- Top plate of a grapple's rotator: joins the excavator bracket to a slewing ring below. 300 a year.
- Datum: slew axis and underside.
- Ring's inner race: 267 mm outside, twelve M12 screws on 228 mm, from above, heads sunk. Its outer race has M12 hexagon screws on 310 mm that must be tightened from above. On the 228 mm circle lie also a 10 mm dowel, at 15° from X, and the ball track's grease hole, at 165°.
- Two ears welded on top: 15.9 mm thick, 344 mm long, inner faces 72 mm each side of centre.
- Pinion axis at (29.5, -209.9). Its 80 × 16 mm bearing sits flush with the underside; above it come 1.5 mm of end play and a motor seat's spigot, at least 12 mm long. Two M12 motor screws, 106.4 mm apart along Y, enter from below. A 72 mm radius pinion case and, round the slew axis, a 186 mm radius ring guard are welded underneath. The case's cover hangs on four M6 screws, 58 mm from the pinion axis at 0°, 180°, 240° and 300° from X.
- Oil spindle on the axis: 70 mm pilot, four M8 screws on 92 mm.
- Loads: 12 kN hanging, 6 kN m of tilt, and about 11 kN sideways from the pinion.
- Outdoors, greased by hand.

The bearing stack sets the thickness: 16 mm of bearing, 1.5 mm of play and a useful spigot need about 30 mm, so I take 31.75 mm S355 plate, which leaves the spigot 14.25 mm. With the ring screws' heads sunk 13 mm and a 2 mm locating recess below, 16.75 mm remains clamped.

The ears' corners reach 193 mm from the axis, so a 420 mm disc leaves room for welds round their ends. Along their sides the fillets must stop short of the ring screws' counterbores: two lie only 0.85 mm outside each ear, and two lie 5 mm inside it. A lobe of 78 mm radius carries the pinion case, blended into the disc. It stands 6 mm outside the case, which leaves room for a 4 mm fillet; a 74 mm lobe would leave only 2 mm.

The outer race's screws lie under the plate. One M30 × 1.5 port at 155 mm radius lets a socket reach each in turn as the ring is slewed; a plug then closes it. Two M10 × 1 holes take grease nipples for the ball track and the gear.

The outline is plasma cut, then drilled and tapped. The ring seat, pilots, bearing bore, dowel hole and spindle threads are cut after the ears, pinion case and guard are welded, since that heat would distort them.

The model, in CadQuery:

```python
"""Base plate."""

import math
import cadquery as cq

NIPPLE_D = 10
NIPPLE_PITCH = 1
NIPPLE_THREAD = 8
PILOT = 2
MODULE = 4
RING_TEETH = 86
PINION_TEETH = 20
INNER_RACE_D = 267
OUTER_PCD, INNER_PCD, RING_SCREWS = 310, 228, 12
INNER_DOWEL = 15
RING_GREASE = 165
DOWEL_D = 10
SINK_D, SINK_DEEP, M12_HOLE = 20, 13, 13.5
ACCESS_ANGLE, PLUG_D, PLUG_PITCH, PLUG_L = 105, 30, 1.5, 16  # a socket reaches each outer race screw through this port as the body is slewed
BEARING_D = 80
BASE_D, BASE_T, LOBE_R, LOBE_BLEND, BASE_EDGE = 420, 31.75, 78, 12, 3  # the lobe stands 6 outside the pinion case, for its weld
MOTOR_R, MOTOR_ANGLE = MODULE * (RING_TEETH + PINION_TEETH) / 2, -82
MOTOR_AT = (MOTOR_R * math.cos(math.radians(MOTOR_ANGLE)), MOTOR_R * math.sin(math.radians(MOTOR_ANGLE)))
COVER_SCREW_R, COVER_SCREW_ANGLES = 58, (0, 180, 240, 300)
GEAR_GREASE_AT = (0, 172)
SAE_PCD = 106.4
MOTOR_SINK_DEEP = 18
SPINDLE_PILOT_D = 70
SPINDLE_PCD = 92
PILOT_PLAY = 0.1


def polar(radius, angle):
    return radius * math.cos(math.radians(angle)), radius * math.sin(math.radians(angle))


def bolt_circle(diameter, count, first=0):
    return [polar(diameter / 2, first + 360 * k / count) for k in range(count)]


def at_motor(points):
    return [(MOTOR_AT[0] + x, MOTOR_AT[1] + y) for x, y in points]


MOTOR_SCREWS, SPINDLE_SCREWS = bolt_circle(SAE_PCD, 2, 90), bolt_circle(SPINDLE_PCD, 4, 45)
BASE_NIPPLES, ACCESS_AT = [polar(INNER_PCD / 2, RING_GREASE), GEAR_GREASE_AT], polar(OUTER_PCD / 2, ACCESS_ANGLE)
COVER_SCREWS, COVER_THREAD = [polar(COVER_SCREW_R, angle) for angle in COVER_SCREW_ANGLES], 16


def base_outline():
    reach = BASE_D / 2 + LOBE_BLEND
    aside = math.degrees(math.acos((reach ** 2 + MOTOR_R ** 2 - (LOBE_R + LOBE_BLEND) ** 2) / (2 * reach * MOTOR_R)))
    before, after = [polar(reach, MOTOR_ANGLE + side * aside) for side in (-1, 1)]
    disc_before, disc_after = [polar(BASE_D / 2, MOTOR_ANGLE + side * aside) for side in (-1, 1)]
    share = LOBE_R / (LOBE_R + LOBE_BLEND)
    lobe_before, lobe_after = [
        (MOTOR_AT[0] + share * (x - MOTOR_AT[0]), MOTOR_AT[1] + share * (y - MOTOR_AT[1])) for x, y in (before, after)
    ]
    return (
        cq.Workplane("XY")
        .moveTo(*disc_after)
        .threePointArc(polar(BASE_D / 2, MOTOR_ANGLE + 180), disc_before)
        .tangentArcPoint(lobe_before, relative=False)
        .threePointArc(polar(MOTOR_R + LOBE_R, MOTOR_ANGLE), lobe_after)
        .tangentArcPoint(disc_after, relative=False)
        .close()
    )


base = base_outline().extrude(BASE_T).faces(">Z").edges().chamfer(BASE_EDGE)

# from the top
base = (
    base.copyWorkplane(cq.Workplane("XY", origin=(0, 0, BASE_T)))
    .pushPoints([(0, 0)]).hole(SPINDLE_PILOT_D + PILOT_PLAY)
    .pushPoints([MOTOR_AT]).hole(BEARING_D)
    .pushPoints(bolt_circle(INNER_PCD, RING_SCREWS)).cboreHole(M12_HOLE, SINK_D, SINK_DEEP)
    .pushPoints(at_motor(MOTOR_SCREWS)).hole(M12_HOLE)
    .pushPoints([ACCESS_AT]).cboreHole(PLUG_D - PLUG_PITCH, PLUG_D, PLUG_L + 2 * PLUG_PITCH)
    .pushPoints(at_motor(COVER_SCREWS)).hole(5)
    .pushPoints(SPINDLE_SCREWS).hole(8)
    .pushPoints([polar(INNER_PCD / 2, INNER_DOWEL)]).hole(DOWEL_D)
    .pushPoints(BASE_NIPPLES).cboreHole(NIPPLE_D - NIPPLE_PITCH, NIPPLE_D, NIPPLE_THREAD)
)

# from the underside
base = (
    base.copyWorkplane(cq.Workplane("XY"))
    .pushPoints([(0, 0)]).circle((INNER_RACE_D + PILOT_PLAY) / 2).cutBlind(PILOT)
    .pushPoints(at_motor(MOTOR_SCREWS)).circle(SINK_D / 2).cutBlind(MOTOR_SINK_DEEP)
    .pushPoints(at_motor(COVER_SCREWS)).circle(6 / 2).cutBlind(COVER_THREAD)
)

result = base
```
